The sail of a model boat is 0.1 mm polyester film, and its lower aft corner needs stiffening where a cord pulls it out with about 4 N. From that corner the foot runs straight for 195 mm before it curves, and the leech rises at 91 degrees to it. The cord's hole is 1.5 mm across and lies 8.5 mm in from the corner. The first batten crosses the leech 188 mm up. The stiffener lies on one face of the film. It must keep the loose foot from curling, and still bend with the sail on either tack. Sixty a year, in sun and spray.

Film this thin would pucker at the hole and flutter along the loose foot. I lay an L-shaped strip on the corner, 12 mm wide. One leg follows the whole straight foot, 195 mm, and the other goes 48 mm up the leech, well short of the first batten.

The strip is 0.9 mm of solid PLA. That holds the edge straight in its own plane and still lets it curve with the sail. Its outer edges follow the sail's outline, and the cord's hole goes through both, so the strip carries the 4 N and spreads it over the tape that joins it to the film. The corners are rounded to 1.5 mm so that they don't start a tear in the film.

It prints lying flat, with the layers in the plane of the pull.

The model, in FreeCAD:

```python
"""Clew corner."""

import FreeCAD as App
import Part
from FreeCAD import Vector

BATTEN_T = 0.9
PEAK, CLEW = Vector(-91, 1057, 0), Vector(-362, 124, 0)
FOOT_END = Vector(-176, 65, 0)
CLEW_W = 12
CLEW_UP = 48
TIE_HOLE = 1.5
CORNER_HOLE = Vector(-354, 127, 0)

# directions along the sail's edges, and square to them into the sail
foot = (FOOT_END - CLEW).normalize()
leech = (PEAK - CLEW).normalize()
foot_in = Vector(-foot.y, foot.x, 0)
leech_in = Vector(leech.y, -leech.x, 0)

# where the inner sides of the two bands meet
inner = CLEW + (foot + leech) * (CLEW_W / foot.cross(leech).z)
leech_end = CLEW + leech * CLEW_UP

plan = Part.makePolygon([
    CLEW,
    FOOT_END,
    FOOT_END + foot_in * CLEW_W,
    inner,
    leech_end + leech_in * CLEW_W,
    leech_end,
    CLEW,
])
corner = Part.Face(plan).extrude(Vector(0, 0, BATTEN_T))
upright = [e for e in corner.Edges if e.BoundBox.ZLength > BATTEN_T / 2]
corner = corner.makeFillet(1.5, upright)

hole = Part.makeCylinder(TIE_HOLE / 2, BATTEN_T + 2, CORNER_HOLE - Vector(0, 0, 1))
result = corner.cut(hole)
Part.show(result)
```
